Under the nose of a toy quadcopter, a fixed two-part yoke carries a tilting camera between two cheeks. This is its upper part. Hull coordinates in mm, nose toward -y; the tilt axis is at y -62, z 16.5.

- Fasten to the hull's flat chin at z 27.5 with 1.7 screws from below at (±8, -37). Leave a driver of 3.7 a way to (0, -43.5).
- Meet the lower part at z 16.5. Its three 1.4 screws rise at (±23.4, -56.8), where they clamp at z 10.15, and (0, -36), at z 11.15.
- Bear the camera's trunnions: 7.4 across, ends at x ±20.6, shoulders at ±19. Each has a lug 1.6 wide, reaching 5.2 from the axis and pointing away from the lens: to the rear when the camera is level, up when it looks straight down; stop it just beyond 90° of tilt.
- Hold the servo coupling at x 24 to 25.4: 3.6 round with two ridges 0.3 high. It must slip near 20 mN·m.
- Let leads out to the hull's front wall at y -31.
- 100,000 a year.

Splitting the yoke at the tilt axis lets the camera be laid in with its trunnions whole, so each half carries half of every bearing. It is moulded in ABS with 0.95 mm walls. The two blocks on its sides, at x ±16 to ±19, would make the wall 3.2 mm thick if they were solid, and would sink and hold up every shot. So each is cored from its top face with a pocket 1.3 mm wide and up to 7.4 mm deep. It leaves 0.95 mm below and round its mouth, and its draft thickens the walls to 1.2 mm at most toward its floor. The blocks' front ends stand nearly upright, because a pocket drawn upward can't follow an end that reaches forward at its foot.

The cheeks' inner faces stand at x ±19.3, 0.3 mm from the camera's shoulders. The bearings are 7.6 mm, 0.2 mm over the trunnions. Beside each, the wall is cut away for the lug, and the end of the cut stops it 0.2 mm past straight down; the lower part stops it at level. A landing on the camera thus ends in the cheek.

In one cheek a rib holds the coupling in a notched half round with 0.03 mm of play. The ridges spring out of the notches on overload.

The screw bosses reach down through the lower half almost to its floor, so short screws do. The back is open to the hull for the leads, and a round hole lets the driver through.

The part in CadQuery (millimetres):

```python
"""Yoke top."""

import math
import cadquery as cq

WALL = 0.95
DRAFT = 1.0
SMALL_PILOT = 1.1
SMALL_BOSS = 3.2
BODY_CLEAR = 1.9
BODY_HEAD = 3.5
HULL_FRONT = -31
CHIN_Z = 27.5
NOSE_SCREW = (0, -43.5)
CHIN_SCREW = (8, -37)
TILT_AT = (0, -62, 16.5)
TRUNNION_D = 7.4
CLUTCH_X, CLUTCH_R, CLUTCH_RIDGE = (24, 25.4), 1.8, 0.3  # the cheek's rib, its bore, and the ridges that lie in its notches
TILT_LUG, TILT_OVERRUN = (1.6, 5.2), 0.2  # width and reach of the stop lug on each trunnion, and its room beyond the servo's range
YOKE_MOUTH = 13  # half width of its open back, against the hull
YOKE_SCREWS = [(23.4, -56.8), (-23.4, -56.8), (0, -36)]
CHEEK_R, CHEEK_IN, CHEEK_OUT, PANEL_OUT, CHEEK_BACK, CHEEK_BEVEL = 8.5, 19.3, 26.4, 29, -53, 1.7
CHEEK_SLOT = (26, 1.8)  # its place across, and its width
YOKE_PLAN = [(16.6, HULL_FRONT - 0.2), (16.6, -44.8), (24.9, -53.1), (PANEL_OUT, -53.5), (PANEL_OUT, -72), (CHEEK_IN, -72), (CHEEK_IN, -52.9), (13.8, -47.5)]


def lean(height, angle=DRAFT):
    return abs(height) * math.tan(math.radians(angle))


def both(half):
    """An outline from its half at +x."""
    return [*half, *[(-p[0], *p[1:]) for p in reversed(half)]]


def flip(points, side):
    return [(side * p[0], *p[1:]) for p in points]


def rect(x0, x1, y0, y1, r=0):
    return [(x0, y0, r), (x1, y0, r), (x1, y1, r), (x0, y1, r)]


def outline(plane, points, inset=0.0):
    """The closed wire through corners (x, y) or (x, y, radius), drawn in by inset."""
    at = [cq.Vector(p[0], p[1]) for p in points]
    turn = math.copysign(1, sum(a.cross(b).z for a, b in zip(at, at[1:] + at[:1])))
    corners = []
    for k, point in enumerate(points):
        u, v = (at[k] - at[k - 1]).normalized(), (at[(k + 1) % len(at)] - at[k]).normalized()
        corner = at[k] + cq.Vector(-u.y - v.y, u.x + v.x) * (turn * inset / (1 + u.dot(v)))
        if len(point) > 2 and point[2]:
            r, half = max(point[2] - math.copysign(1, u.cross(v).z * turn) * inset, 0.2), math.acos(u.dot(v)) / 2
            corners.append((corner - u * (r * math.tan(half)), corner + (v - u).normalized() * (r / math.cos(half) - r), corner + v * (r * math.tan(half))))
        else:
            corners.append((corner,))
    wire = plane.moveTo(corners[0][0].x, corners[0][0].y)
    for this, following in zip(corners, corners[1:] + corners[:1]):
        if len(this) == 3:
            wire = wire.threePointArc(this[1], this[2])
        if (this[-1] - following[0]).Length > 1e-5:
            wire = wire.lineTo(following[0].x, following[0].y)
    return wire.close()


def pad(points, z0, z1, inset=0.0, draft=DRAFT):
    """A drafted pad, rib or pocket: its outline at z0, narrower at z1."""
    wires = [outline(cq.Workplane("XY", origin=(0, 0, z)), points, inset + lean(z - z0, draft)).val() for z in (z0, z1)]
    return cq.Workplane(obj=cq.Solid.makeLoft(wires, True))


def boss(x, y, d, z0, z1, draft=0.6):
    """A round boss that hangs from z0, where its diameter is d, down to z1, where it is narrower."""
    return cq.Workplane(obj=cq.Solid.makeCone(d / 2, d / 2 - lean(z1 - z0, draft), z0 - z1, cq.Vector(x, y, z0), cq.Vector(0, 0, -1)))


def hole(places, d, z0, z1):
    return cq.Workplane("XY", origin=(0, 0, z0)).pushPoints(places).circle(d / 2).extrude(z1 - z0)


def across(profile, inset=0.0):
    """A side profile, carried straight across."""
    return outline(cq.Workplane("YZ", origin=(-60, 0, 0)), profile, inset).extrude(120)


def yoke_skin(inset=0.0):
    """The half of the yoke above the tilt axis."""
    _, y, z = TILT_AT
    cheek = z + CHEEK_R
    profile = [(-20, z - 7), (-20, CHIN_Z), (-47.5, CHIN_Z), (CHEEK_BACK, cheek), (y - CHEEK_R, cheek, CHEEK_R), (y - CHEEK_R, z - 7)]
    rows = both([(CHEEK_OUT - 0.25 * inset, 0), (PANEL_OUT + 1 - 0.25 * inset, CHEEK_BEVEL)])
    wires = [outline(cq.Workplane("YZ", origin=(x, 0, 0)), profile, inset + less).val() for x, less in sorted(rows)]
    return pad(both(YOKE_PLAN), z - 2 * inset, z + 12, inset=inset).intersect(cq.Workplane(obj=cq.Solid.makeLoft(wires, True)))


YOKE_BLOCK = rect(15.8, 18.8, -43, HULL_FRONT - 0.2)
BLOCK_CORE = rect(16.36, 17.7, -40.05, HULL_FRONT - 1.3)  # the pocket that keeps a block's walls thin


def block_side(top):
    """A block's side profile, up to top; its front end is nearly upright, so that the pocket can follow it."""
    return [(-30, top), (-30, 22.5), (-40, 18.5, 2), (-41.1, 22, 2), (-41, top)]


def clutch_bore(play=0.0):
    """A round with a ridge at each end of its y."""
    _, y, z = TILT_AT
    tip = CLUTCH_R + CLUTCH_RIDGE + play
    plane = cq.Workplane("YZ", origin=(CLUTCH_X[0] - 0.5, y, z))
    ridges = plane.polyline([(tip, 0), (tip - 1, 1), (1 - tip, 1), (-tip, 0), (1 - tip, -1), (tip - 1, -1)]).close().extrude(2.4)
    return cq.Workplane("YZ", origin=(CLUTCH_X[0] - 0.5, y, z)).circle(CLUTCH_R + play).extrude(2.4).union(ridges)


def yoke_openings():
    """The trunnions' bearings with the stop lugs' room, and the leads' way out"""
    (_, y, z), end = TILT_AT, TILT_LUG[0] / 2 + TILT_OVERRUN
    openings = cq.Workplane("YZ", origin=(-21, y, z)).circle(TRUNNION_D / 2 + 0.1).extrude(42)
    for x in (CHEEK_IN - 0.5, -21):
        room = cq.Workplane("YZ", origin=(x, y, z)).circle(TILT_LUG[1] + 0.3).extrude(21 - (CHEEK_IN - 0.5))
        openings = openings.union(room.intersect(across(rect(y - end, y + 8, z - end, z + 8))))
    return openings.union(pad(rect(-YOKE_MOUTH, YOKE_MOUTH, HULL_FRONT - 2, HULL_FRONT + 1), z - 1, z + 8.5))


def cheek_slot(side):
    (_, y, z), (x, width) = TILT_AT, CHEEK_SLOT
    slot = rect(x - width / 2, x + width / 2, y - 7.1 - width / 2, y - 5.6 + width / 2, width / 2)
    return pad(flip(slot, side), z + CHEEK_R, z + 3.1, draft=0.6)


def yoke_screw_seat(x):
    return TILT_AT[2] - CHEEK_R + (1.2 if x else 2.2)


def make_yoke_top():
    _, y, z = TILT_AT
    half = yoke_skin()
    for s in (1, -1):
        half = half.union(pad(flip(YOKE_BLOCK, s), 18, CHIN_Z + 1).intersect(across(block_side(CHIN_Z))))
        half = half.cut(pad(flip(BLOCK_CORE, s), CHIN_Z + 1, 18).intersect(across(block_side(CHIN_Z + 2), inset=WALL)))
    half = half.cut(yoke_skin(WALL))
    # the clutch's rib, and the driver's way to the nose screw
    clutch_rib = pad(rect(*CLUTCH_X, y - 3.6, y + 4.6), z + CHEEK_R, z, draft=0.6)
    half = half.union(clutch_rib.intersect(yoke_skin(WALL / 2)))
    half = half.cut(clutch_bore(0.03))
    half = half.cut(yoke_openings())
    half = half.cut(hole([NOSE_SCREW], BODY_HEAD + 0.5, 0, CHIN_Z))
    for s in (1, -1):
        half = half.cut(cheek_slot(s))
    for x, at in YOKE_SCREWS:
        seat = yoke_screw_seat(x)
        half = half.union(boss(x, at, SMALL_BOSS + 0.1, (z + CHEEK_R if x else CHIN_Z) - 0.6, seat + WALL))
        half = half.cut(hole([(x, at)], SMALL_PILOT, seat, seat + 6.5))
    for s in (1, -1):
        half = half.cut(hole([(s * CHIN_SCREW[0], CHIN_SCREW[1])], BODY_CLEAR, z, CHIN_Z))
    return half


result = make_yoke_top()
```
